The output of a sealed servo (50,000 a year) gives 3.9 N m, with 195 N sideways at its tip. With heights from its underside, it turns round a fixed 6 mm post on a 6 x 13 x 3.5 ball bearing at 0 to 3.5, and in a 6 x 12 x 3 one at 8.4 to 11.4. A pinion (10 teeth, module 0.5, 25°, shift 0.4, 6.3 mm over the tips) drives it 3.4 times slower at 11 mm centres from 1.0 to 5.7; above that, up to 8.1, a wheel of 7.5 mm radius turns on the same axis. A 3 mm sensor shaft with sprung flats 2 mm apart comes up the post to 5.5; an O-ring of 5.8 x 0.8 seals at 11.4 to 12.35; fixed lugs beyond 6.25 mm radius, from 5.8 up, stop it at ±100°; and a 25-tooth horn, 5.9 mm over the tips, sits at 13.0 to 16.6 with an M3 x 6 screw.

Gear, shaft, spline and stop are one piece of 16MnCr5, so no joint has to carry 3.9 N m. It is turned, hobbed and splined soft. Wheel and journal are then case-hardened and the bearing seats ground. The wet end is nickel plated.

The 34 teeth are 4.5 mm wide. The lower bearing is pressed into the wheel itself, under roots of 15.35 mm, which leaves a 1.18 mm wall, or 1.0 mm in the short skirt below the teeth. Above it a 1.96 mm slot grips the sensor's flats without play.

The hub is 6.6 mm across and clears the neighbouring wheel by 0.2 mm. A finger 3.6 mm wide reaches out to 8.5 mm radius to meet the lugs, and the hob cuts through its end.

The 5.995 mm journal narrows to 5.67 mm over a 20° lead-in, so that it enters the O-ring without cutting it. The spline goes through first, and its sharp 5.9 mm teeth would cut the ring: the greased O-ring passes them on a thin fitting sleeve, which is then drawn off. The weakest section is the groove below the spline, 5.26 mm round the M3 thread: 153 MPa in torsion.

CAD program (CadQuery, mm):

```python
"""Output gear."""

import math
import cadquery as cq

LEAD_IN = 0.3
ROOF_Z = 35.2
POT_FLATS = 2
MODULE, TEETH, SHIFT, TIP_D = 0.5, 34, -0.4, 17.6
PRESSURE_ANGLE, BACKLASH = 25, 0.01  # off the thickness of each tooth
FIRST_WHEEL_T = 0.8
SECOND_WHEEL_T = 2
OUTPUT_T = 4.5
FLANGE_T = 0.2
FACE_GAP = 0.2
END_FLOAT = 0.1
TRAY_Z = 24.4
FIRST_Z = TRAY_Z + FLANGE_T
SECOND_Z = FIRST_Z + FIRST_WHEEL_T + FACE_GAP
OUTPUT_Z = SECOND_Z + SECOND_WHEEL_T + FACE_GAP
HUB_D, HUB_R = 6.6, 0.3
SPLINE_TEETH, SPLINE_D, SPLINE_ROOT_D, SPLINE_LAND = 25, 5.9, 5.3, 0.12  # 25T servo horn spline
SPLINE_Z, TIP_Z, TIP_CHAMFER = 39.8, 43.4, 0.4
SPLINE_RELIEF = 0.5  # groove that the broach's edge and its chips run out in
HORN_THREAD, HORN_THREAD_DEPTH, HORN_DRILL_D, HORN_DRILL_DEPTH = 3, 5, 2.5, 6  # for an M3 x 6 horn screw
BEARING_BORE = 6
LOWER_BEARING_D = 13
LOWER_BEARING_W = 3.5
SKIRT_D, SKIRT_H = 15, 1  # under the wheel, round the lower bearing
LOWER_BEARING_Z, UPPER_BEARING_Z = OUTPUT_Z - SKIRT_H, ROOF_Z
HUB_Z = UPPER_BEARING_Z - END_FLOAT
JOURNAL_D = BEARING_BORE - 0.005
LOWER_SEAT_D = LOWER_BEARING_D - 0.01
LOWER_RELIEF_D = 11
RING_RELIEF_H = 0.2
STOP_W, STOP_R, STOP_Z, STOP_BLEND_R = 3.6, 8.5, 34.8, 3.1  # the stop finger on the wheel, three teeth wide
KEY_SLOT_L, KEY_SLOT_W, KEY_SLOT_DEPTH = 4.4, POT_FLATS - 0.04, 2  # the potentiometer's tongues spring in it without play, and can slide
SEAL_LEAD_L, SEAL_LEAD_ANGLE = 0.45, 20  # the journal's lead-in for the shaft seal, to ISO 3601-2; tumbling rounds its edges
SEAL_LEAD_D = JOURNAL_D - 2 * SEAL_LEAD_L * math.tan(math.radians(SEAL_LEAD_ANGLE))


def level(z):
    return cq.Workplane("XY", origin=(0, 0, z))


def polar(r, degrees):
    return r * math.cos(math.radians(degrees)), r * math.sin(math.radians(degrees))


def flank(inner_d, outer_d, thinning):
    """(radius, half the tooth's width in degrees) from inner_d to outer_d."""
    alpha = math.radians(PRESSURE_ANGLE)
    base_r = MODULE * TEETH / 2 * math.cos(alpha)
    at_pitch = (math.pi / 2 + 2 * SHIFT * math.tan(alpha) - thinning / MODULE) / TEETH
    points = []
    for k in range(5):
        r = (inner_d + (outer_d - inner_d) * k / 4) / 2
        roll = math.acos(min(base_r / r, 1))
        points.append((r, math.degrees(at_pitch + math.tan(alpha) - alpha - math.tan(roll) + roll)))
    return points


def toothed(z, height):
    """A spur gear that stands on z, with a tooth on +x."""
    root_d = MODULE * (TEETH - 2.5 + 2 * SHIFT)
    points = flank(root_d, TIP_D, BACKLASH)
    (root_r, root_half), (tip_r, tip_half), pitch = points[0], points[-1], 360 / TEETH
    outline = level(z).moveTo(*polar(root_r, -root_half))
    for k in range(TEETH):
        a = k * pitch
        outline = (
            outline.spline([polar(r, a - half) for r, half in points[1:]], includeCurrent=True)
            .threePointArc(polar(tip_r, a), polar(tip_r, a + tip_half))
            .spline([polar(r, a + half) for r, half in points[-2::-1]], includeCurrent=True)
            .threePointArc(polar(root_r, a + pitch / 2), polar(root_r, a + pitch - root_half))
        )
    return outline.close().extrude(height)


def spline_outline():
    """Corners of the output's vee teeth."""
    pitch, half_land = 360 / SPLINE_TEETH, math.degrees(SPLINE_LAND / SPLINE_D)
    tooth = [(SPLINE_ROOT_D / 2, -pitch / 2), (SPLINE_D / 2, -half_land), (SPLINE_D / 2, half_land)]
    return [polar(r, k * pitch + a) for k in range(SPLINE_TEETH) for r, a in tooth]


def turned(points):
    """A body of revolution about z from its (radius, z) profile."""
    return cq.Workplane("XZ").polyline(points).close().revolve(360, (0, 0), (0, 1))


wheel_top, shoulder, spline_from, tip = [z - LOWER_BEARING_Z for z in (OUTPUT_Z + OUTPUT_T, HUB_Z, SPLINE_Z, TIP_Z)]
slot_z = LOWER_BEARING_W + RING_RELIEF_H
stop_h = STOP_Z - OUTPUT_Z - OUTPUT_T

splined_end = (
    level(spline_from)
    .circle(SPLINE_D / 2 + 0.01)
    .extrude(tip - spline_from)
    .faces(">Z")
    .edges()
    .chamfer(TIP_CHAMFER)
    .intersect(cq.Workplane("XY").polyline(spline_outline()).close().extrude(tip))
)

# stop finger: points to -x at the middle of the travel; the wheel's tooth gaps run on through its end
finger = (
    level(wheel_top)
    .circle(HUB_D / 2)
    .extrude(stop_h)
    .union(level(wheel_top).center(-(STOP_R + 1) / 2, 0).rect(STOP_R + 1, STOP_W).extrude(stop_h))
    .edges("|Z")
    .edges(cq.selectors.BoxSelector((-HUB_D / 2, -STOP_W, wheel_top), (0, STOP_W, shoulder)))
    .fillet(STOP_BLEND_R)
    .intersect(level(wheel_top).circle(STOP_R).extrude(stop_h))
    .intersect(toothed(wheel_top, stop_h))
)

journal_top = spline_from - SPLINE_RELIEF
shaft = turned([
    (0, wheel_top),
    (JOURNAL_D / 2, wheel_top),
    (JOURNAL_D / 2, journal_top - SEAL_LEAD_L),  # lead-in: it starts inside the bore of the fitted seal
    (SEAL_LEAD_D / 2, journal_top),
    (SPLINE_ROOT_D / 2 - 0.02, journal_top),
    (SPLINE_ROOT_D / 2 - 0.02, spline_from),
    (0, spline_from),
])

seat = turned([
    (0, 0),
    (LOWER_SEAT_D / 2 + LEAD_IN, 0),
    (LOWER_SEAT_D / 2, LEAD_IN),
    (LOWER_SEAT_D / 2, LOWER_BEARING_W),
    (LOWER_RELIEF_D / 2, LOWER_BEARING_W),
    (LOWER_RELIEF_D / 2, slot_z),
    (0, slot_z),
])

horn_hole = turned([
    (0, tip),
    (HORN_THREAD / 2 + 0.2, tip),
    (HORN_THREAD / 2, tip - 0.2),
    (HORN_THREAD / 2, tip - HORN_THREAD_DEPTH),
    (HORN_DRILL_D / 2, tip - HORN_THREAD_DEPTH),
    (HORN_DRILL_D / 2, tip - HORN_DRILL_DEPTH),
    (0, tip - HORN_DRILL_DEPTH),
])

gear = (
    toothed(SKIRT_H, OUTPUT_T)
    .union(level(0).circle(SKIRT_D / 2).extrude(SKIRT_H))
    .union(level(0).circle(HUB_D / 2).extrude(shoulder))
    .edges(cq.selectors.BoxSelector((-HUB_D, -HUB_D, wheel_top - 0.1), (HUB_D, HUB_D, wheel_top + 0.1), boundingbox=True))
    .edges(cq.selectors.RadiusNthSelector(0))
    .fillet(HUB_R)
    .union(finger)
    .union(shaft)
    .union(splined_end)
    .cut(seat)
    .cut(level(slot_z).slot2D(KEY_SLOT_L, KEY_SLOT_W).extrude(KEY_SLOT_DEPTH))
    .edges(cq.selectors.BoxSelector((-KEY_SLOT_L, -KEY_SLOT_W, slot_z - 0.01), (KEY_SLOT_L, KEY_SLOT_W, slot_z + 0.01), boundingbox=True))
    .chamfer(LEAD_IN)
    .cut(horn_hole)
)

result = gear
```
